Closing the pole block of a contactor, 36 x 85 mm, this cover keeps fingers off live parts; take x and y from its centre and depth from its front face. Six live screws with heads 8 mm in diameter stand at x = 0 and ±11.6, y = ±30.5, their crowns 4.5 mm deep; each needs 2.2 mm of free rise but must not escape, and must be insulated from its neighbours. A 6 x 4 mm post at the centre, flush at rest, moves 5 mm inward and drives accessories whose hooks enter at x = 3.4 to 11, y = ±6.7 to ±11, and slide 7 mm to the left under lips 1.5 mm thick; the housing's rim is 2.5 mm deep, but 5.2 mm between y = -12.6 and 12.6, its barriers between the poles are 5.2 mm deep, with 10.3 mm recesses 8.3 mm deep round the screw heads, its bosses, as deep as the barriers, have 2.5 mm pilot holes and stand at (5.8, 21.2) and (-5.8, -21.2), and loose arc plates, reaching out to y = ±17.5, end 14.5 mm deep and must be kept in. Yearly need: 200,000.

The cover is moulded in flame-retardant PA6, 2.5 mm thick, and everything on it lies along the pull, so the tool needs no slides.

- **Screws:** each driver hole is 7 mm, smaller than the 8 mm head. Behind it a collar with an 8.4 mm bore surrounds the head and lengthens the path to the next pole. The bore leaves 2 mm above the crown, and about 2.4 before the head's rounded shoulder meets the hole's edge, so the screw can rise as asked.
- **Accessories:** an 8 x 8 mm opening passes the post. A pocket 4 mm deep extends it to the right, the side from which the accessory slides on. Openings behind the bayonet lips let the mould's core form their undersides.
- **Arc plates:** six ribs end 0.2 mm in front of them.
- **Fixing:** two sunk tapping screws go into the housing's bosses.

The model, in CadQuery:

```python
"""Front cover. z runs forward from the contactor's rear face, so depths from the cover's front face count back from z = FRONT."""

import cadquery as cq

DRAFT, WALL, PLAY, CORNER = 0.5, 1.2, 0.2, 0.6
BLOCK = 18
END, FRONT = 42.5, 97
PITCH = 11.6
POLES = (-PITCH, 0, PITCH)
MAIN_Y = 30.5
RIM = 94.5
DECK = 91.8
BAY_Y = 24
HEAD_SEAT_Z = (87.7, 88.7)
VENT_Y = (19.3, 22.7)
COLLAR_D, COLLAR_BORE = 9.9, 8.4  # the cover's collars sink in round the live screw heads: 7.8 to the outside, 9 to the next pole
COVER_SCREWS = ((PITCH / 2, 21.2), (-PITCH / 2, -21.2))
STRAP_TOP = 72
BRACKET_T = 1
ARC_H = 8
ARC_Y = (8.5, 17.5)
ARC_Z = 74.5
MAIN_HOLE, SINK_D, SINK_Z = 7, 6.1, 93.7
PANEL_Y, POCKET_Z, BEVEL = 12.4, 93, 0.35
PANEL_HOLLOWS = (((-16.8, -7), (-7.8, 4.6)), ((-13.2, -7), (0, 11.2)), ((12.2, 16.8), (-4.6, 11.2)))
WINDOW_X, WINDOW_Y = (-4, 11), 4
SLOT_X, SLOT_Y, LIP_END, LIP_EDGE, LIP_UNDER = (-3.6, 11), (6.7, 11), 3.4, 9.1, 95.5  # bayonet slots for accessories
LIP_NOSE, LIP_DETENT = 0.6, 0.2
LABEL_FIELD = ((-17.4, -4.5), (-12.2, 4.6))
FIELD_DEPTH = 0.1
LABEL_X, KEY_X, KEY_Y, KEY_LEAD_IN = (-17, -5.1), (14.5, 16.1), (5.9, 11), (0.7, 1.6)
MAIN_SCREW = dict(d=5, pitch=0.8, length=16, blank=4.5, neck=0.8, neck_d=4.4, dog=1, head=8, height=3.5, cross=5, deep=2.4, slot=1.2)
COVER_SCREW = dict(d=2.9, length=13, head=5.5, height=2.4, cross=3.8, deep=1.6, slot=0.8)
SCREW_Z = STRAP_TOP + BRACKET_T + MAIN_SCREW["length"]
RUN_OUT = 2  # room over a main screw's crown, for it backs out of its terminal's thread when undone
CROWN_Z = SCREW_Z + MAIN_SCREW["height"] + RUN_OUT


def span(size, centre=0):
    return centre - size / 2, centre + size / 2


def wider(limits, by):
    return min(limits) - by, max(limits) + by


def either_side(limits, centre=0):
    return [(centre + side * limits[0], centre + side * limits[1]) for side in (1, -1)]


def both_ends(y, xs):
    return [(x, side * y) for side in (1, -1) for x in xs]


def centred(centres, z):
    """The centres on a workplane at the first z that faces the second."""
    plane = cq.Plane((0, 0, z[0]), (1, 0, 0), (0, 0, z[1] - z[0]))
    return cq.Workplane(plane).pushPoints([(x, y if z[1] > z[0] else -y) for x, y in centres])


def blocks(x, y, z, draft=DRAFT, at=(0,), ends=False):
    """Blocks between the limits x, y and z, at each x in at, and at both ends of the product if ends.
    They narrow by the draft, from the first z to the second."""
    centres = [(sum(x) / 2 + shift, side * sum(y) / 2) for side in ((1, -1) if ends else (1,)) for shift in at]
    return centred(centres, z).rect(abs(x[1] - x[0]), abs(y[1] - y[0])).extrude(abs(z[1] - z[0]), taper=draft)


def round_pad(d, centres, z, draft=DRAFT):
    """Round bosses, or holes, that narrow by the draft from the first z to the second."""
    return centred(centres, z).circle(d / 2).extrude(abs(z[1] - z[0]), taper=draft)


screws, collar = both_ends(MAIN_Y, POLES), HEAD_SEAT_Z[1] + PLAY
cover = (
    cq.Workplane("XY", origin=(0, 0, RIM))
    .rect(2 * BLOCK, 2 * END)
    .extrude(FRONT - RIM)
    .edges("|Z")
    .fillet(CORNER)
    .union(round_pad(COLLAR_D, screws, (RIM, collar)))
    .cut(round_pad(COLLAR_BORE, screws, (collar, CROWN_Z)))
    .cut(round_pad(MAIN_HOLE, screws, (FRONT, CROWN_Z), draft=0))
    .faces(">Z")
    .edges()
    .chamfer(0.25)
)

# behind: a panel for the pockets, ribs on the barriers and on the arc plates, screw bosses
cover = cover.union(blocks(span(2 * BLOCK), span(2 * PANEL_Y), (RIM, DECK), draft=0))
for x, y in PANEL_HOLLOWS:
    cover = cover.cut(blocks(x, y, (DECK, RIM), draft=0))
cover = (
    cover.union(blocks(span(WALL + PLAY), (PANEL_Y, BAY_Y), (RIM, DECK), draft=0, at=span(PITCH), ends=True))
    .union(blocks(span(2 * (BLOCK - WALL - PLAY)), (VENT_Y[1], BAY_Y), (RIM, DECK), draft=0, ends=True))
    .union(blocks(span(4), (ARC_Y[1] - 1.4, ARC_Y[1]), (RIM, ARC_Z + ARC_H + PLAY), at=POLES, ends=True))
    .union(round_pad(SINK_D + 1.6, COVER_SCREWS, (RIM, DECK), draft=0))
    .cut(round_pad(SINK_D, COVER_SCREWS, (FRONT, SINK_Z)))
    .cut(round_pad(COVER_SCREW["d"] + 0.3, COVER_SCREWS, (DECK, SINK_Z), draft=0))
)

# window for the carrier's post, bayonet slots, label slot and two key slots
cover = cover.cut(blocks(WINDOW_X, span(2 * WINDOW_Y), (FRONT, POCKET_Z)))
cover = cover.cut(blocks(span(-2 * WINDOW_X[0]), span(2 * WINDOW_Y), (FRONT, DECK)))
for x, y in (((LIP_END, SLOT_X[1]), SLOT_Y), (SLOT_X, (LIP_EDGE, SLOT_Y[1]))):
    cover = cover.cut(blocks(x, y, (FRONT, POCKET_Z), ends=True))
    cover = cover.cut(blocks(wider(x, BEVEL), wider(y, BEVEL), (FRONT, FRONT - 0.5), draft=45, ends=True))

# each lip has a bevelled nose and a detent on its edge
edge = LIP_EDGE + LIP_DETENT
lip = (
    cq.Workplane("XY", origin=(0, 0, LIP_UNDER))
    .polyline([(0, SLOT_Y[0]), (LIP_END, SLOT_Y[0]), (LIP_END, edge - LIP_NOSE), (LIP_END - LIP_NOSE, edge), (0, edge)])
    .close()
    .extrude(FRONT - LIP_UNDER - 0.5)
)
cover = cover.union(lip).union(lip.mirror("XZ"))
cover = cover.cut(blocks((SLOT_X[0], LIP_END + 0.3), (SLOT_Y[0], LIP_EDGE + 0.3), (DECK, LIP_UNDER), ends=True))

cover = cover.cut(blocks(*LABEL_FIELD, (FRONT, FRONT - FIELD_DEPTH), draft=0))
cover = cover.cut(blocks(LABEL_X, (-SLOT_Y[1], -LIP_EDGE), (FRONT, POCKET_Z)))
for x, y, lead_in in zip(either_side(KEY_X), reversed(either_side(KEY_Y)), KEY_LEAD_IN):
    cover = cover.cut(blocks(x, y, (FRONT, RIM), draft=0))
    cover = cover.cut(blocks((max(x), max(x) + lead_in), y, (FRONT, FRONT - 0.5), draft=0))

result = cover
```
